The last gear of a hobby servo turns the user's arm: 0.29 N m at stall, 180 degrees of travel, 200,000 a year. Heights are from its underside. It runs on a fixed 5.4 mm nylon stub up to 2.8 mm and in a 6 mm bronze bush from 11 to 15, which take 65 and 80 N. A 10-tooth pinion, module 0.5, 25 degrees, shift +0.2, drives it at 10.5 mm centres between 1.9 and 6.9, ratio 3.2:1; above that a wheel passes 4.2 mm from the axis. The walls stand 8.5 mm from it. A 3 mm sensor shaft, with flats 1.8 apart from 2.6 up, ends at 7.0 and must follow without play; at mid-travel its flats lie parallel to the line from the axis to the pinion. Arms fit a 23-tooth, 5.8 mm spline ending at 20.2, with a 2.6 x 8 screw. Fixed stops hang down to 6.9, 4.3 mm out, their faces 1.2 mm past the axis on the pinion's side. Greased, 60 C.

Arm, end stops, sensor and drive all meet here, and any joint between them would add play, so I mould the gear, shaft, tab and spline as one piece of unfilled acetal. It slides well on nylon and bronze and hardly swells.

The 32-tooth wheel is 16.7 mm across and 4.6 mm thick, recessed from both faces to a 2 mm web so that it shrinks evenly. The journal is 5.96 mm and bears over the whole bush. The lower bore is 5.48 mm, looser because the stub may swell.

The stops lie 1.2 mm past the axis, so a tab 2.4 mm wide meets them at 90 degrees each way. It reaches 7 mm out and stands 2.6 mm above the wheel. The sensor shaft enters a slot with four small ribs, 1.7 mm apart, which crush on its 1.8 mm flats and take out the play.

The mould parts at the wheel's upper face, so no line crosses the teeth or the journal.

CAD program (CadQuery, mm):

```python
"""Output gear. Wheel, stop tab, journal and spline in one; it stands on its skirt at z = 0.

Constants named _Z or _TOP count from the servo's underside, 24 mm lower."""

import math
import cadquery as cq


class Stage:
    def __init__(self, module, angle, pinion, wheel, pinion_shift, wheel_shift, pinion_addendum, thinning):
        self.module, self.angle = module, angle
        self.pinion, self.wheel = pinion, wheel
        self.pinion_shift, self.wheel_shift = pinion_shift, wheel_shift
        self.pinion_addendum, self.thinning = pinion_addendum, thinning


DRAFT = 0.5
LEAD_IN = 0.3
BREAK = 0.2
PLAY = 0.1
SNUG = 0.06
ROOT = 0.3
STAGES = [Stage(0.3, 20, 9, 44, 0.45, -0.38, 0.9, 0.06),  # with the hobbed brass pinion
          Stage(0.3, 20, 10, 43, 0.45, -0.28, 0.9, 0.04),  # the backlash of the fast stages lets the nylon first gear swell
          Stage(0.4, 25, 10, 30, 0.2, -0.26, 1, 0.02),  # the two slow stages have stouter teeth
          Stage(0.5, 25, 10, 32, 0.2, -0.27, 1, 0.02)]
ROOT_RADIUS = 0.38  # in modules
HUB_TOP, FLOAT, PASSING = 22.4, 0.1, 0.4  # the centre pin's hub, the gap at each end of a gear, the gap between wheels
GEAR_1_H = 3.3
BOSS_TOP = 23.9
STUB_D = 5.4
STUB_TOP = 26.8
STUB_PLAY = 0.08
WHEEL_4, WEB, RIM_BORE, SHAFT_D, CORE_D = 4.6, 2, 11.8, 7.6, 1.5
TAB_R = 7
TAB_W = 2.4
TAB_H = 2.6
BUSH_BORE = 6
BUSH_L = 4
BUSH_Z = 35
CRUSH_R = 0.3
JOURNAL_D, JOURNAL_L = BUSH_BORE - 0.04, BUSH_L + FLOAT  # running fit over the whole bush
SPLINE_TEETH, SPLINE_D, SPLINE_ROOT, SPLINE_L, SPLINE_TOP = 23, 5.8, 5.2, 3.5, 44.2  # 23-tooth servo spline
SPLINE_TAPER = 0.06
HORN_SCREW_D = 2.6
HORN_SCREW_L, HORN_PILOT = 8, 2.2
POT_SHAFT_D = 3
POT_FLATS = 1.8
POT_SHAFT_TOP = 31
POT_CRUSH, POT_RIB_PITCH, POT_RIB_L = 0.1, 1.4, 1.8  # four ribs take the play out of the shaft's flats
SLOPE = math.tan(math.radians(DRAFT))
GEAR_1_Z = HUB_TOP + FLOAT
GEAR_3_Z = GEAR_1_Z + GEAR_1_H + FLOAT
OUTPUT_Z, WHEEL_4_Z = BOSS_TOP + FLOAT, GEAR_3_Z


def level(z):
    return cq.Workplane("XY", origin=(0, 0, z))


def polar(radius, angle):
    return radius * math.cos(angle), radius * math.sin(angle)


def gear_outline(stage, wheel, z):
    """Involute teeth of a stage's pinion or wheel. On +x a pinion has a tooth, and a wheel a gap."""
    module = stage.module
    teeth, shift, addendum = (stage.wheel, stage.wheel_shift, 1) if wheel else (stage.pinion, stage.pinion_shift, stage.pinion_addendum)
    pressure, pitch = math.radians(stage.angle), module * teeth / 2
    base, root, tip = pitch * math.cos(pressure), pitch - module * (1.25 - shift), pitch + module * (addendum + shift)
    thickness = module * (math.pi / 2 + 2 * shift * math.tan(pressure)) - stage.thinning / 2

    def flank(radius, side):
        roll = math.acos(min(base / radius, 1))
        return side * (thickness / (2 * pitch) + math.tan(pressure) - pressure - math.tan(roll) + roll)

    start = base if base - root > module / 3 else root
    middle = (start + tip) / 2
    step = 2 * math.pi / teeth
    first = step / 2 if wheel else 0
    outline = level(z).moveTo(*polar(root, first + flank(start, -1)))
    for k in range(teeth):
        at = first + k * step
        if start > root:
            outline = outline.lineTo(*polar(start, at + flank(start, -1)))
        outline = (
            outline
            .threePointArc(polar(middle, at + flank(middle, -1)), polar(tip, at + flank(tip, -1)))
            .threePointArc(polar(tip, at), polar(tip, at + flank(tip, 1)))
            .threePointArc(polar(middle, at + flank(middle, 1)), polar(start, at + flank(start, 1)))
        )
        if start > root:
            outline = outline.lineTo(*polar(root, at + flank(start, 1)))
        outline = outline.threePointArc(polar(root, at + step / 2), polar(root, at + step + flank(start, -1)))
    gear = cq.Face.makeFromWires(outline.close().val())
    corners = [v for v in gear.Vertices() if math.hypot(v.X, v.Y) < root + 1e-3]
    return level(z).add(gear.fillet2D(ROOT_RADIUS * module, corners))


def spline_outline(z, grow=0):
    """The serrations that the output shaft and the horn share."""
    step = 2 * math.pi / SPLINE_TEETH
    corners = [(*polar(d / 2 + grow, step * (k + at)), z) for k in range(SPLINE_TEETH)
               for d, at in ((SPLINE_ROOT, -0.39), (SPLINE_D, -0.12), (SPLINE_D, 0.12), (SPLINE_ROOT, 0.39))]
    return cq.Wire.makePolygon(corners, close=True)


wheel, shoulder, top = WHEEL_4_Z - OUTPUT_Z, BUSH_Z - FLOAT - OUTPUT_Z, SPLINE_TOP - OUTPUT_Z
face, slot_top = wheel + WHEEL_4, POT_SHAFT_TOP + PASSING - OUTPUT_Z
web = wheel + WHEEL_4 / 2

gear = gear_outline(STAGES[3], True, wheel).extrude(WHEEL_4)
recess = (WHEEL_4 - WEB) / 2
for z, way in ((wheel, 1), (face, -1)):
    gear = gear.cut(cq.Workplane(obj=cq.Solid.makeCone(
        RIM_BORE / 2, RIM_BORE / 2 - recess * math.tan(math.radians(5)), recess,
        cq.Vector(0, 0, z), cq.Vector(0, 0, way))))

shaft = (
    cq.Workplane("XZ")
    .polyline([
        (0, 0),
        (SHAFT_D / 2 - web * SLOPE, 0),
        (SHAFT_D / 2, web),
        (SHAFT_D / 2 - (shoulder - web) * SLOPE, shoulder),
        (JOURNAL_D / 2, shoulder),
        (JOURNAL_D / 2, shoulder + JOURNAL_L),
        (SPLINE_D / 2 + 0.02, top - SPLINE_L),
        (0, top - SPLINE_L),
    ])
    .close()
    .revolve(360, (0, 0, 0), (0, 1, 0))
)
gear = (
    gear.union(shaft)
    .edges("%CIRCLE")
    .filter(lambda e: abs(abs(e.Center().z - web) - WEB / 2) < 1e-3)
    .fillet(ROOT)
)

# the tab that meets the end stops
tab = level(web).rect(TAB_R, TAB_W, centered=(False, True)).extrude(face + TAB_H - web, taper=DRAFT)
spline = cq.Solid.makeLoft([spline_outline(top - SPLINE_L), spline_outline(top, -SPLINE_TAPER)], True)
# lead-in for bush and horn
lead_in = (
    cq.Workplane("XZ")
    .polyline([(SPLINE_ROOT / 2 - 0.1, top), (SPLINE_D / 2 + 0.1, top - 0.5), (SPLINE_D / 2 + 0.1, top)])
    .close()
    .revolve(360, (0, 0, 0), (0, 1, 0))
)
gear = gear.union(tab).union(cq.Workplane(obj=spline)).cut(lead_in)

# below: the bore that runs on the deck's stub, the slot for the potentiometer shaft, and a core hole
gear = (
    gear
    .faces("<Z").workplane()
    .cskHole(STUB_D + STUB_PLAY, STUB_D + 2 * BREAK, 60, STUB_TOP + LEAD_IN - OUTPUT_Z)
    .faces("<Z").workplane()
    .hole(CORE_D, shoulder)
)
slot = (
    level(0).circle(POT_SHAFT_D / 2 + PLAY).extrude(slot_top)
    .intersect(level(0).rect(POT_SHAFT_D + 1, POT_FLATS + 2 * SNUG).extrude(slot_top))
)
ribs = (
    level(slot_top)
    .rarray(POT_RIB_PITCH, POT_FLATS - POT_CRUSH + 2 * CRUSH_R, 2, 2)
    .circle(CRUSH_R)
    .extrude(-POT_RIB_L)
)
gear = (
    gear.cut(slot).union(ribs)
    .faces(">Z").workplane()
    .cskHole(HORN_PILOT, HORN_SCREW_D + 0.2, 60, HORN_SCREW_L)
)

result = gear
```
